Four of these make the crossed legs of a scissor lift, two to a frame.

- Pivots: a 30 mm pin at each end, 1,250 mm apart, and a 60 mm shaft midway. All run in bronze bushes, 36 and 70 mm outside, with 25 mm of seat length and a flange beyond. In one of the frames the middle bushes sit in bosses welded to the arms, bored in line with them.
- Worst load, with the lift folded to 14 degrees: 3.4 kN down on the upper end, 607 mm level distance from the middle, and 24.5 kN of thrust between the lower end and the middle.
- Cross tubes are welded between the two arms of a frame, which pulls them slightly. The three pivots must still line up across the frame.
- At the ends a deck lies close above the pin: keep within 50 mm of its centre.
- Indoors, with welding dust.
- 144 a year.

Bending peaks at the middle: 3.4 kN x 607 mm = 2.1 kN m, just where the largest hole is. So the arm is deepest there, 120 mm, and tapers to 76 at the ends, where the bending vanishes.

I cut it from 25 mm S355 plate, as thick as the bushes' seats are long. Across the 70 mm hole the section modulus is 48,000 mm³, so bending gives 43 MPa. The thrust adds 24,500 / (25 x 50) = 20. That is low enough for a welded part that is loaded every cycle.

The ends are rounded to 38 mm about the pin. This leaves a 20 mm ring round each 36 mm seat and stays inside the 50 mm allowed. Straight edges run tangent from the centre's curve to the ends.

A laser cuts the outline quickly, but the seats wait. They are finished in line once the frame is welded, with a 0.5 mm lead-in for pressing in the bushes.

The part in CadQuery (millimetres):

```python
"""Arm. Deepest at the centre pivot, where it bends most. The three bush seats are finished in line after welding."""

import math
import cadquery as cq

LEAD_IN = 0.5
ARM, ARM_T, ARM_MID_R, ARM_END_R = 625, 25, 60, 38
PIN_SEAT = 36
CENTRE_SEAT = 70


def rims(part, d, *heights):
    """The circular edges of that diameter at those heights."""
    return part.edges("%CIRCLE").filter(
        lambda e: abs(2 * e.radius() - d) < 1e-3 and any(abs(e.Center().z - z) < 1e-3 for z in heights)
    )


def pin_holes(part, d, places, t):
    """Holes through a plate of that thickness, with a lead-in on both faces."""
    part = part.faces(">Z").workplane(origin=(0, 0, 0)).pushPoints(places).hole(d)
    return rims(part, d, 0, t).chamfer(LEAD_IN)


lean = math.asin((ARM_MID_R - ARM_END_R) / ARM)
mid = (ARM_MID_R * math.sin(lean), ARM_MID_R * math.cos(lean))
end = (ARM + ARM_END_R * math.sin(lean), ARM_END_R * math.cos(lean))
p = (
    cq.Workplane("XY")
    .moveTo(-mid[0], mid[1])
    .threePointArc((0, ARM_MID_R), (mid[0], mid[1]))
    .lineTo(end[0], end[1])
    .threePointArc((ARM + ARM_END_R, 0), (end[0], -end[1]))
    .lineTo(mid[0], -mid[1])
    .threePointArc((0, -ARM_MID_R), (-mid[0], -mid[1]))
    .lineTo(-end[0], -end[1])
    .threePointArc((-(ARM + ARM_END_R), 0), (-end[0], end[1]))
    .close()
    .extrude(ARM_T)
)
p = pin_holes(p, PIN_SEAT, [(-ARM, 0), (ARM, 0)], ARM_T)
p = p.faces(">Z").workplane(origin=(0, 0, 0)).hole(CENTRE_SEAT)
p = rims(p, CENTRE_SEAT, ARM_T).chamfer(LEAD_IN)

result = p
```
